The first gear of a toy's reducer sits on a motor shaft and drives a crown gear at right angles. The shaft is 2 mm, knurled, and stands 7.5 mm out of the motor's front face; the motor's boss takes the first 1.7 mm. The crown gear has 29 teeth, module 0.5 and 20° pressure angle, cut for an 8-tooth mate with a profile shift of 0.4. Its teeth lie between 2.45 and 3.6 mm from the motor's face, and another gear crosses the shaft's line at 8.3 mm. Free speed is 11,000 rpm and stall torque 2 mN m, in grease. One goes into each of 100,000 toys a year, and it must never slip on the shaft.

With the teeth settled by the crown gear, what remains is the grip, the length and the material. Stall puts 2 / 2 = 1 N on a tooth at the 2 mm pitch radius. Over 1.15 mm of contact that is 1 / (1.15 × 0.5 × 0.23) = 8 MPa, so strength is no concern. Running smoothly at 11,000 rpm is, and acetal does that well.

The mesh needs little more than 1 mm of width, but I make the pinion 5 mm long for the sake of the bore. It starts 2 mm from the motor, clear of the boss, and ends 1.3 mm before the next gear. The bore is 1.95 mm, a press fit of 0.05 mm on the knurl, straight over its middle 2.8 mm and opened at both ends. About 0.6 mm of wall is left under the tooth roots, so I don't press harder.

It is injection moulded in a three-plate mould, with the pin gate on the free end face, away from the flanks.

CAD program (OpenSCAD, mm):

```openscad
// Motor pinion. Z runs away from the motor; z = 0 is the pinion's near end, 2 mm from the motor's front face.

$fn = 96;
eps = 0.01;

DEEP_DRAFT = 0.6;
LAND = 2.8;  // the straight part of a bore that grips
LEAD = 0.3;  // lead-in chamfers
PRESSURE = 20;  // of all teeth
CROWN_MODULE = 0.5;
MOTOR_TEETH = 8;
SHIFT = 0.4;
PINION_ADDENDUM = 0.95;
GEAR_GRIP = 0.05;
MOTOR_PINION_L = 5;
MOTOR_SHAFT_D = 2;

function polar(radius, degrees) = radius * [cos(degrees), sin(degrees)];

// In degrees.
function involute(angle) = tan(angle) * 180 / PI - angle;

// Points of the arc from a through b to c, without c itself.
function arc(a, b, c) =
    let (
        u = b - a,
        v = c - a,
        centre = a + [v.y * (u * u) - u.y * (v * v), u.x * (v * v) - v.x * (u * u)] / (2 * cross(u, v)),
        radius = norm(a - centre),
        start = atan2(a.y - centre.y, a.x - centre.x),
        sweep = 2 * atan2(cross(b - a, c - b), (b - a) * (c - b)),
        n = ceil($fn * abs(sweep) / 360)
    )
    [for (i = [0 : n - 1]) centre + polar(radius, start + sweep * i / n)];

// Involute teeth with round roots, the first one on +X.
module gear_outline(module_size, teeth, shift = 0, backlash = 0, addendum = 1) {
    pitch = module_size * teeth / 2;
    base = pitch * cos(PRESSURE);
    tip = pitch + module_size * (addendum + shift);
    root = pitch - module_size * (1.25 - shift);
    thickness = module_size * (PI / 2 + 2 * shift * tan(PRESSURE)) - backlash;
    step = 360 / teeth;

    function half_angle(r) =
        thickness / (2 * pitch) * 180 / PI + involute(PRESSURE) - involute(acos(base / r));
    function flank(r, middle, side) = polar(r, middle + side * half_angle(r));

    half = (base + tip) / 2;
    polygon([
        for (k = [0 : teeth - 1])
            let (middle = k * step)
            each concat(
                arc(flank(base, middle, -1), flank(half, middle, -1), flank(tip, middle, -1)),
                [flank(tip, middle, -1)],
                arc(flank(tip, middle, 1), flank(half, middle, 1), flank(base, middle, 1)),
                arc(flank(base, middle, 1), polar(root, middle + step / 2), flank(base, middle + step, -1))
            )
    ]);
}

module small_pinion(module_size, teeth) {
    gear_outline(module_size, teeth, SHIFT, 0, PINION_ADDENDUM);
}

// Distance from the middle and growth of the radius: a straight land, then draft, then the lead-in.
function bore_steps(depth, land) =
    let (grow = (depth - LEAD - land) * tan(DEEP_DRAFT))
    [[land, 0], [depth - LEAD, grow], [depth, grow + LEAD], [depth + eps, grow + LEAD]];

// A through bore from bottom to top, straight over the land in its middle.
module mouths(diameter, bottom, top, land = LAND) {
    depth = (top - bottom) / 2;
    steps = bore_steps(depth, land / 2);
    last = len(steps) - 1;
    translate([0, 0, (bottom + top) / 2])
        rotate_extrude()
            polygon([
                [0, -depth - eps],
                for (i = [last : -1 : 0]) [diameter / 2 + steps[i][1], -steps[i][0]],
                for (i = [0 : last]) [diameter / 2 + steps[i][1], steps[i][0]],
                [0, depth + eps]
            ]);
}

difference() {
    linear_extrude(MOTOR_PINION_L)
        small_pinion(CROWN_MODULE, MOTOR_TEETH);
    mouths(MOTOR_SHAFT_D - GEAR_GRIP, 0, MOTOR_PINION_L);
}
```
